This is the pressure body of a slim pneumatic clamp, held between two covers. Datum: the rear end face at x = 0 on the body's axis, with y across the thickness and z up.
- An oval piston runs in it for 12 mm. Its lip seals suit a bore of 20 mm in y by 44.5 mm in z, with round ends.
- The covers measure 25 × 65 mm. They bear on the ends at x = 0 and x = -44.5, each with a 5 mm spigot and an O-ring in the bore.
- Two M5 tie screws pass at (y, z) = (-7.5, 26.5) and (7.5, -26.5).
- Users drop 2.9 mm wide switches into both narrow edges, to read magnets in the piston.
- A spare tapping over the upper screw is closed by a 3 mm ball.
- Air at 0.8 MPa, tested at 1.2; two million cycles.
- 1,200 a year; a modest outlay on tooling is allowed.

Everything but the end chamfers and the top drillings runs straight through, so one extrusion die gives bore, screw ways and switch channels together. 6063-T6 extrudes well in such a section.

I make it 25 × 65 mm, flush with the covers. That leaves 2.5 mm beside the bore. On the 24.5 mm flat, 1.2 MPa gives 1.2 × 24.5²/12 = 60 N mm per mm, or 58 MPa with rigid edges and 86 with free ones.

The screw ways are 6 mm. There are four, though only two are used. Each switch channel is a 4.2 mm round under a 3.2 mm neck, which lets the switch drop in and leaves 3.75 mm to the bore. That wall bends too, and it is the weak spot. A wall of 2.25 mm would yield: in a long tube at 1.2 MPa, the balance of a quarter of the section would put 252 N mm per mm on the flat's middle and such a wall together. The flat takes at most 90, which would leave the wall 162 or more: 162/(2.25²/6) = 192 MPa, and 12 more from the pull, against a yield of some 170. The covers' grip on the ends relieves it, but by an amount I can't count on.

So the round and neck of both switch channels lie 1.5 mm farther out than that, under a mouth only 2.1 mm deep. The thicker wall's middle lies farther out too, which makes the balance 272. The flat takes at least 30 of it, with rigid edges, and leaves the wall 242 at most: 242/(3.75²/6) = 103 MPa, and 7 more from the pull, so 110 in all. A pressure test must still prove it, and over the two million cycles too. The extra 1.5 mm also parts the switches from the piston's magnets, so a trial must show that they read them.

The bore is finish milled, polished for the lips and hard anodised against wear. Chamfers of 0.6 mm at both ends lead the seals in.

The model, in FreeCAD:

```python
"""Barrel."""

import math
import FreeCAD as App
import Part
from FreeCAD import Vector

TOP = Vector(0, 0, 1)
FRONT = Vector(-1, 0, 0)
DRILL_POINT = 140
THICK, WIDTH = 25, 65
BARREL_L = 44.5
BORE_T, BORE_W, BORE_LEAD = 20, 44.5, 0.6  # 804 mm2, as a round bore of 32
TIE_Y, TIE_Z = 7.5, 26.5
TIE_WAY_D = 6
SMALL_BALL = 3
BALL_GRIP = 0.1
BARREL_TAPPING_AT = Vector(-25, -TIE_Y, WIDTH / 2)
BARREL_R = 1.5
CHANNEL = [(4.75, 0), (4.75, 0.8), (5.2, 1), (5.2, 1.6), (2.6, 2.1), (1.6, 2.1)]  # half width and depth, from the lip down
SWITCH_D, SWITCH_Z = 4.2, 28.1  # 4 mm C-slot, for switches 2.9 wide that drop in through its neck and lock by their own screw; it leaves 3.75 to the bore
LIP_RELIEF_D, LIP_RELIEF_DEPTH = 10.2, 1.5
LIP_RELIEFS = [Vector(-5.5, 0, WIDTH / 2), Vector(-40, 0, WIDTH / 2)]


def point_length(d):
    return d / 2 / math.tan(math.radians(DRILL_POINT / 2))


def ball_seat(d, onward):
    """The reamed mouth of a drilling that a pressed steel ball closes."""
    r, depth, chamfer = (d - BALL_GRIP) / 2, d - 0.5, 0.2
    core_r = r - 0.1
    corners = [(0, 0), (r + chamfer, 0), (r, chamfer), (r, depth), (core_r, depth), (core_r, onward), (0, onward + point_length(2 * core_r))]
    section = Part.Face(Part.makePolygon([Vector(x, 0, -z) for x, z in corners + corners[:1]]))
    return section.revolve(Vector(0, 0, 0), TOP, 360)


def oval():
    """The bore's outline."""
    r, h = BORE_T / 2, (BORE_W - BORE_T) / 2
    return Part.Wire([
        Part.Arc(Vector(0, r, h), Vector(0, 0, h + r), Vector(0, -r, h)).toShape(),
        Part.LineSegment(Vector(0, -r, h), Vector(0, -r, -h)).toShape(),
        Part.Arc(Vector(0, -r, -h), Vector(0, 0, -h - r), Vector(0, r, -h)).toShape(),
        Part.LineSegment(Vector(0, r, -h), Vector(0, r, h)).toShape(),
    ])


def channel_outline():
    """The C-slot's outline, with its neck running into the round."""
    neck = CHANNEL[-1][0]
    neck_z = SWITCH_Z + math.sqrt((SWITCH_D / 2) ** 2 - neck ** 2)
    half = [(y, WIDTH / 2 - depth) for y, depth in CHANNEL] + [(neck, neck_z)]
    points = [Vector(0, -y, z) for y, z in reversed(half)] + [Vector(0, y, z) for y, z in half]
    lips = Part.makePolygon(points)
    round_way = Part.Arc(points[-1], Vector(0, 0, SWITCH_Z - SWITCH_D / 2), points[0]).toShape()
    return Part.Wire(lips.Edges + [round_way])


barrel = Part.makeBox(BARREL_L, THICK, WIDTH, Vector(-BARREL_L, -THICK / 2, -WIDTH / 2))
barrel = barrel.makeFillet(BARREL_R, [e for e in barrel.Edges if e.BoundBox.XLength > 1])

bore = Part.Face(oval()).extrude(FRONT * BARREL_L)
barrel = barrel.cut(bore)
bore_ends = [e for e in barrel.Edges
             if e.BoundBox.XLength < 0.01 and max(abs(e.BoundBox.ZMin), abs(e.BoundBox.ZMax)) < BORE_W / 2 + 0.5]
barrel = barrel.makeChamfer(BORE_LEAD, bore_ends)

tie_ways = [Part.makeCylinder(TIE_WAY_D / 2, BARREL_L, Vector(0, y, z), FRONT)
            for y in (-TIE_Y, TIE_Y) for z in (-TIE_Z, TIE_Z)]
channel = Part.Face(channel_outline()).extrude(FRONT * BARREL_L)
channels = [channel, channel.rotated(Vector(0, 0, 0), Vector(1, 0, 0), 180)]
for way in tie_ways + channels:
    barrel = barrel.cut(way)

for p in LIP_RELIEFS:
    barrel = barrel.cut(Part.makeCylinder(LIP_RELIEF_D / 2, LIP_RELIEF_DEPTH, p, -TOP))
barrel = barrel.cut(ball_seat(SMALL_BALL, 4).translated(BARREL_TAPPING_AT))

result = barrel.removeSplitter()
Part.show(result)
```
